Please design the upper side member of an inspection machine's cabinet frame, one on the left and one on the right; the two sides are mirror images.

Datum: the middle of its top face, x to the rear, y outward.
- At the rear a cover's flange stands at x = 498.5, and the member reaches to it. At the front the covers on top end at x = -500.5, and the member stops 2 mm behind their edge, at x = -498.5.
- Sheet covers, 2 mm, lie on top. M5 screws hold them at x = -430, 0 and 430, in two rows at y = 8 and y = -15.
- One more M5 screw at x = -484.5, y = 8 holds the end of the hood's hinge. The hood's gas spring pulls it upward with about 350 N.
- Underneath, 40 mm down: a 40 x 60 mm post at the rear end, and a leaning strut at x = -456, covering y = 0 to 30.
- Cross members, 60 x 40 mm, meet the inner side at x = ±468.5.

The frame is welded steel. 300 a year.

The posts and cross members are welded steel, so this is S235 tube too, 60 x 40 x 5 mm, sawn square to 997 mm. It needs no tooling, and the holes are drilled and tapped in a jig.

The 5 mm wall is there for the threads. M5 gets about six turns in it, so the cover screws and the hinge screw need no inserts. The hinge's 350 N acts only 29 mm from the strut's axis, about 10 N m, so the tube is hardly bent.

The width comes from the two screw rows. With an outside corner radius of 10 mm, a 60 mm tube has 40 mm of flat top, and both rows, at 8 and -15 mm, lie on it.

Left and right are mirror images, but I want one piece. I drill the hinge hole at both ends, x = ±484.5. Turned end for end, the same rail then fits the other side, and one hole stays unused.

The part in CadQuery (millimetres):

```python
"""Top rail, drawn about the middle of the tube: the datum, the middle of its top face, lies at z = 20."""

from itertools import product as combinations
import cadquery as cq

DEPTH = 1351
ROOF = 1695
GAP = 3
SHEET = 2
HOOD_X = 350
KNUCKLE = 10
HINGE = (HOOD_X - GAP / 2, 0, ROOF + KNUCKLE / 2)
HINGE_SCREW = 17.5  # from the hinge's axis
FRAME_Y = 520
POST_W = 60
POST_T = 40
POST_WALL = 5
POST_Y = FRAME_Y - POST_W / 2
SIDE_SCREW_Y, COVER_SCREW_Y = 498, 475


def pair(half, middle=0):
    return middle - half, middle + half


def row(count, pitch, middle=0):
    return tuple(middle + (k - (count - 1) / 2) * pitch for k in range(count))


def grid(*axes):
    """All points with these coordinates; each is a number or several."""
    return list(combinations(*(a if isinstance(a, (tuple, list)) else (a,) for a in axes)))


def hollow_section(width, height, wall, length):
    """Cold-formed tube to EN 10219, along x, to both sides of the YZ plane."""
    bore = (
        cq.Workplane("XY")
        .box(length, width - 2 * wall, height - 2 * wall)
        .edges("|X")
        .fillet(wall)
    )
    return cq.Workplane("XY").box(length, width, height).edges("|X").fillet(2 * wall).cut(bore)


TOP_RAIL_L = DEPTH - 2 * SHEET - HOOD_X
TOP_RAIL_X = HOOD_X + SHEET + TOP_RAIL_L / 2
POST_SCREWS = (SIDE_SCREW_Y - POST_Y, COVER_SCREW_Y - POST_Y)
TOP_RAIL_HOLES = row(3, 430)


def make_top_rail():
    return (
        hollow_section(POST_W, POST_T, POST_WALL, TOP_RAIL_L)
        .faces(">Z")
        .workplane(origin=(0, 0, 0))
        .pushPoints(grid(TOP_RAIL_HOLES, POST_SCREWS))
        .hole(5, POST_WALL)
        .faces(">Z")
        .workplane(origin=(0, 0, 0))
        .pushPoints(grid(pair(TOP_RAIL_X - HINGE[0] - HINGE_SCREW), POST_SCREWS[0]))
        .hole(5, POST_WALL)  # for the hood's hinge; one piece serves left and right
    )


result = make_top_rail()
```
